Accessory rails of 25 × 10 mm run along the frame of an X-ray table. Clamps hook round them from behind, so the rails must stand off the frame.

- Gap from the frame's face to the rail's back: 14 mm at every fixing.
- M6 holes in rail and frame share one axis, at mid-height of the rail.
- The spacer must not reach above or below the 25 mm rail, where the clamps hook on. Their lips reach 3 mm down behind the rail's top edge, and must slide past the spacers.
- Worst load: a radiation shield of 7.5 kg that hangs 104 mm out from the frame's face. Assume that one fixing takes it all.
- Wiped with disinfectant.
- Ten per table, 1,500 a year.

The shield brings 7.5 × 9.81 × 0.104 = 7.7 Nm. A round spacer of 18 mm with a 6.6 mm bore has a section modulus of 560 mm³, so the moment changes the pressure on its end faces by 14 MPa. An M6 screw at about 8 kN presses them with 8,000 / 220 = 36 MPa. The joint therefore stays closed, and the rail doesn't rock.

At 18 mm the spacer hides behind the 25 mm rail with 3.5 mm to spare above and below. The clamps' lips take 3 mm of that at the top, which leaves 0.5 mm, or 0.2 mm if the spacer sits high on its screw. They still pass, but the spacer can't be made any thicker. Being round, it needs no alignment when it is fitted.

It is turned from 18 mm bar of stainless steel 304 and parted off at 14 mm, with a 0.5 mm chamfer on one end. It is left unplated. Mild steel is cheaper and easier to turn, but zinc plating is not enough against the disinfectant: chlorine and acids eat it away, and the steel then rusts behind the rail.

The part in FreeCAD (millimetres):

```python
"""Rail spacer, of stainless steel 304, unplated."""

import FreeCAD as App
import Part
from FreeCAD import Vector

CLEARANCE = {6: 6.6}  # ISO 273 medium
SADDLE_HALF = 296
SIDE_RAIL_X = 310


def turned(*profile):
    """A solid of revolution about z from points (diameter, z)."""
    points = [Vector(d / 2, 0, z) for d, z in profile]
    face = Part.Face(Part.makePolygon([*points, points[0]]))
    return face.revolve(Vector(0, 0, 0), Vector(0, 0, 1), 360)


def post_profile(length, d, bore):
    return [(bore, 0), (d, 0), (d, length - 0.5), (d - 1, length), (bore, length)]


RAIL_SPACER_PROFILE = post_profile(SIDE_RAIL_X - SADDLE_HALF, 18, CLEARANCE[6])

result = turned(*RAIL_SPACER_PROFILE)
Part.show(result)
```
